Two lugs, 800 a year in all, carry the hinged lid of a pressure chamber and stop it at 105° open. From the pivot axis, the 316 stainless flange that each lug stands on permanently is 36 mm below and ends 22 mm behind; the shut lid's rear edge is 28 mm in front, and the flat underside of its cover, 22 mm above, turns with the lid. An M8 bolt clamps lug, 20 mm friction washers and lid arm with 1,010 N, and a 6 mm stop pin, 10.2 mm behind and 16.2 mm below the axis, must reach 10.5 mm out of the lug toward the arm. Each lug takes 420 N upward under pressure, and 9 N m at the stop when someone leans on the open lid.

The moving cover shapes this part. At 105° its underside lies along the back of the lug, so the back edge slopes by 15° and clears it by about 1 mm. A square upper rear corner would reach 22.8 mm from the axis and hit the cover at 22 mm; it is cut off.

I use 9.53 mm plate in 316 stainless, which welds to the flange. That thickness grips the stop pin over nearly the length that stands out. The outline is laser-cut; the 8.1 mm pivot hole and the 6 mm pin hole are drilled in a jig.

Strength is ample. The arm's flat edge presses the pin along a line 14 mm from the axis, so the 9 N m puts 9,000 / 14 = 640 N on it and about 8 MPa into the foot, 26 mm long between its rounded corners. Above the pivot 7 mm of metal remains, which 420 N shears at about 3 MPa. The foot starts 18 mm in front of the axis, 10 mm clear of the lid.

The model, in FreeCAD:

```python
"""Hinge lug. Z = 0 is the flange's top face; the pivot axis runs along X at y = HINGE_Y, z = HINGE_Z, and +Y points to the rear."""

import FreeCAD as App
import Part
from FreeCAD import Vector

PLATE_T = 9.53
LID_OPEN = 105
HINGE_Y = 158
HINGE_Z = 36
PIVOT_HOLE = 8.1
LID_STOP = Vector(HINGE_Y, HINGE_Z, 0) + App.Rotation(Vector(0, 0, 1), -LID_OPEN).multVec(Vector(13, 14, 0))  # past the lid's balance
X = Vector(1, 0, 0)


def on_x(x, points):
    return [Vector(x, y, z) for y, z in points]


front, back, top = HINGE_Y - 14, HINGE_Y + 20, HINGE_Z + 11
outline = on_x(-PLATE_T / 2, [(front - 4, 0), (back - 8, 0), (back, top - 17), (back - 11, top), (front, top)])
lug = Part.Face(Part.makePolygon(outline + outline[:1])).extrude(X * PLATE_T)
lug = lug.makeFillet(2, [e for e in lug.Edges if e.BoundBox.XLength > PLATE_T / 2])

pivot, stop = on_x(-PLATE_T / 2, [(HINGE_Y, HINGE_Z), (LID_STOP.x, LID_STOP.y)])
lug = lug.cut(Part.makeCylinder(PIVOT_HOLE / 2, PLATE_T, pivot, X))
lug = lug.cut(Part.makeCylinder(6 / 2, PLATE_T, stop, X))

result = lug
Part.show(result)
```
